This part sets a chain's tension from outside an oil-filled housing that also goes under water. It lifts an acetal shoe against the chain and holds it there.

Measure upward from the underside of the housing's bottom bar:

- The bar is 12 mm thick, with a reamed 10 mm hole whose mouth is chamfered to 11.4.
- The shoe's M8 thread starts at 42 and is 35 deep. The shoe is guided and can't turn.
- It must rise 14 mm from there.
- On top of the bar lie an M8 washer, 1.6 thick, and an M8 lock nut, 9.2 high, which keep your part from moving endwise.

The shoe presses down with up to 290 N at the drive's peak, when fully raised. The part is turned with a spanner, and must not leak at 1 bar in any position. Sixty are needed yearly.

A thread can't seal while it turns, so sealing and lifting are kept apart. A plain 9.94 mm shank fills the reamed hole and carries an O-ring 7 x 1.5. Its groove is 7.6 across, so the cord is squeezed from 1.5 to 1.2 mm at any angle of the screw.

The shank is 11 mm long in the 12 mm bar. The washer therefore bears on the bar, not on the shank's shoulder, and the lock nut can take up the end play.

Above a short relief the M8 thread runs to 71 mm. It stands 29 mm deep in the shoe at first, and still 15 after the full 14 mm of lift, ample in acetal for 290 N.

The screw is turned from 14 mm hexagon bar in 303, which resists oil and foul water. A common 13 mm head would leave only 0.8 mm of seat beside the 11.4 mouth; 14 leaves 1.3.

The part in build123d (millimetres):

```python
"""Tension screw. The origin lies on the underside of the bottom bar and Z points down: the head is at +Z, the shank and thread at -Z."""

from math import dist
from build123d import *

LEAD = 0.5  # lead-in chamfer
RUN = 0.06


def groove(d, root, z, w):
    """Four points of a rising turned outline: a groove from z to z + w."""
    return [(d, z), (root, z), (root, z + w), (d, z + w)]


BAR_T = 12
TENSION_D, TENSION_SHANK, TENSION_L, TENSION_AF, TENSION_HEAD, TENSION_SEAL = 10, BAR_T - 1, 71, 14, 5, -6.5
TENSION_SCREW = [(0, -TENSION_L), (8, -TENSION_L, 0.8), (8, -TENSION_SHANK - 2), (6.3, -TENSION_SHANK - 2), (6.3, -TENSION_SHANK), (TENSION_D - RUN, -TENSION_SHANK, LEAD),
                 *groove(TENSION_D - RUN, 7.6, TENSION_SEAL, 2.1), (TENSION_D - RUN, 0), (16.4, 0), (16.4, TENSION_HEAD, 1.1), (0, TENSION_HEAD)]


def corners(profile):
    """A turned outline of (diameter, z, chamfer) as (radius, z) points, with its chamfers cut."""
    points, out = [(p[0] / 2, p[1]) for p in profile], []
    for k, (p, given) in enumerate(zip(points, profile)):
        if len(given) == 2:
            out.append(p)
            continue
        for q in (points[k - 1], points[(k + 1) % len(points)]):
            out.append(tuple(a + (b - a) * given[2] / dist(p, q) for a, b in zip(p, q)))
    return out


def flat(points, plane=Plane.XY, r=0):
    """A sketch of a polygon, with corners of radius r."""
    area = sum(a[0] * b[1] - a[1] * b[0] for a, b in zip(points, [*points[1:], points[0]]))
    with BuildSketch(plane) as sketch:
        Polygon(*(points if area > 0 else points[::-1]), align=None)
        if r:
            fillet(sketch.vertices(), r)
    return sketch.sketch


def turn(profile, mode=Mode.ADD):
    """Revolves a turned outline about Z."""
    revolve(flat(corners(profile), Plane.XZ), Axis.Z, mode=mode)


def hexagon(af, z0, z1, mode=Mode.ADD):
    with BuildSketch(Plane.XY.offset(z0)) as sketch:
        RegularPolygon(af / 2, 6, major_radius=False)
    extrude(sketch.sketch, z1 - z0, mode=mode)


profile = TENSION_SCREW
af = TENSION_AF

with BuildPart() as bolt:
    turn(profile)
    hexagon(af, profile[0][1], profile[-1][1], Mode.INTERSECT)

result = bolt.part
```
